Under a conveyor's deck hangs the centre drive, and this is the side that holds its geared motor (16 kg, middle about 50 mm out from the mounting face). Measured from the sprocket's axis, the deck's underside is 208 mm up. It has holes for M8 screws at 0 and ±70 mm along the conveyor, and for 8 mm dowels at ±110, all in one line. The reducer centres on an 80 mm spigot and is held by four M8 screws on a 95 mm circle, at 45 degrees. Two guide rollers turn on pins with M8 threaded ends, 118.3 mm to either side and 148.3 up. A jam pulls this side along the conveyor with 630 N. Thirty are built a year, and the sprocket must stay square to the chain.

One flat plate of 15 mm S235 holds reducer and rollers, so their distances come from one piece. It is laser-cut; the top edge is then milled and the 80 mm seat bored in the same set-up, which makes the sprocket's axis true to the deck.

The seat has its 0.5 mm lead-in on the face z = 15, where the reducer's spigot enters: with 0.02 mm of play, the spigot would catch on a sharp edge. The plate is otherwise alike from both sides, so it is hung with the lead-in toward the reducer before the dowel holes are reamed.

The screws enter the top edge, where 15 mm leaves 3.5 mm of wall beside an M8 thread. The motor tips the plate about the far side of that edge: 157 N × 65 mm / 7.5 mm = 1,360 N, or about 450 N for each of three screws.

Two dowels take the jam: 630 N / (2 × 50 mm²) = 6 MPa. Their holes are reamed through plate and deck together, as separate ones would not line up.

The outline is 280 mm wide at the deck and the rollers, and narrows to 124 round the reducer.

CAD program (build123d, mm):

```python
"""Front cheek."""

import math
from build123d import *

X, Y, Z = Vector(1, 0, 0), Vector(0, 1, 0), Vector(0, 0, 1)
DOWN = (Align.CENTER, Align.CENTER, Align.MAX)
CUT = Mode.SUBTRACT
SIDES = (-1, 1)  # front and rear, or left and right
PITCH = {4: 0.7, 5: 0.8, 6: 1, 8: 1.25, 10: 1.5, 12: 1.75}
CLEAR = {4: 4.5, 5: 5.5, 6: 6.6, 8: 9, 10: 11, 12: 13.5}
LEAD_IN = 0.5
SLIP = 0.02  # the play of a spigot or dowel, and as much grip where a dowel is pressed in
DECK_Z = 730
DECK_T = 12
UNDER = DECK_Z - DECK_T
CHAIN_Z = 802
SLAT_PITCH = 38.1
PIN_DROP = 7
WHEEL_Z = 752
WHEEL_PITCH_R = CHAIN_Z - PIN_DROP - WHEEL_Z
SPROCKET_Z = 510
POCKETS = 11
SPROCKET_R = SLAT_PITCH / 2 / math.sin(math.pi / POCKETS)
SNUB_D = 80
SNUB_PITCH_R = math.hypot(SNUB_D / 2 + PIN_DROP, SLAT_PITCH / 2)
SNUB_OFF, SNUB_Z = SPROCKET_R + SNUB_PITCH_R, WHEEL_Z - WHEEL_PITCH_R - SNUB_PITCH_R
WALL_T, CHEEK_SCREW_X, CHEEK_DOWEL_X = 15, (-70, 0, 70), (-110, 110)  # the plates that hang under the deck
DOWEL_D = 8
DOWEL_SEAT = DOWEL_D - SLIP
REDUCER_BOLTS = 95
REDUCER_SPIGOT = 80


def on(origin, z=Z, x=None):
    """The place at origin whose axes point along z and x."""
    return Plane(origin, x_dir=x or (Y if abs(z.X) > 0.9 else X), z_dir=z).location


def radial(r, angle):
    return Vector(r, 0).rotate(Axis.Z, angle)


def bolt_circle(d):
    return [radial(d / 2, 45 + 90 * k) for k in range(4)]


def half_section(*points):
    """Half the section of a turned piece, from (radius, z) corners."""
    return Face(Wire.make_polygon([(r, 0, z) for r, z in points]))


def outline(*corners, r=0, mode=Mode.ADD):
    """A polygon with rounded corners."""
    face = Face(Wire.make_polygon(corners))
    add(face.fillet_2d(r, face.vertices()) if r else face, mode=mode)


def both_sides(*half):
    """The corners of an outline that is symmetric about its y axis."""
    return [*half, *[(-x, y) for x, y in reversed(half)]]


def at_height(z, spots):
    return [Pos(*tuple(p)[:2], z) for p in spots]


def drilled(d, depth, places):
    with Locations(*places):
        Cylinder(d / 2, depth, align=DOWN, mode=CUT)


def tapped(d, depth, places):
    """Blind threads, with the core hole three pitches deeper."""
    r, deep = (d - PITCH[d]) / 2, depth + 3 * PITCH[d]
    with Locations(*places):
        add(Solid.revolve(half_section((0, 0), (d / 2, 0), (d / 2, -depth), (r, -depth), (r, -deep), (0, -deep - 0.6 * r)), 360, Axis.Z), mode=CUT)


def seat(d, depth, places):
    """A bored seat with its lead-in."""
    with Locations(*places):
        add(Solid.revolve(half_section((0, 0), (d / 2 + LEAD_IN, 0), (d / 2, -LEAD_IN), (d / 2, -depth), (0, -depth)), 360, Axis.Z), mode=CUT)


def hanging_plate(corners, screws, dowels):
    """A plate whose milled top edge is screwed and dowelled to the deck; the dowel holes are reamed through both."""
    top = max(y for _, y in corners)
    with BuildSketch() as plan:
        outline(*corners)
        fillet(plan.vertices().filter_by(lambda v: v.Y < top - 1), 8)
    extrude(plan.sketch, amount=WALL_T)
    tapped(8, 16, [on((x, top, WALL_T / 2), Y) for x in screws])
    drilled(DOWEL_SEAT, 16, [on((x, top, WALL_T / 2), Y) for x in dowels])


SNUB_HOLES = [(s * SNUB_OFF, SNUB_Z - SPROCKET_Z) for s in SIDES]


def cheek_blank():
    """A side of the centre drive, about the sprocket's axis."""
    hanging_plate(both_sides((62, -62), (62, 30), (140, SNUB_Z - SPROCKET_Z - 20), (140, UNDER - SPROCKET_Z)), CHEEK_SCREW_X, CHEEK_DOWEL_X)
    drilled(CLEAR[8], WALL_T, at_height(WALL_T, SNUB_HOLES))


def reducer_holes():
    seat(REDUCER_SPIGOT, WALL_T, [Pos(0, 0, WALL_T)])  # the lead-in faces the reducer
    drilled(CLEAR[8], WALL_T, at_height(WALL_T, bolt_circle(REDUCER_BOLTS)))


with BuildPart() as cheek:
    cheek_blank()
    reducer_holes()

result = cheek.part
```
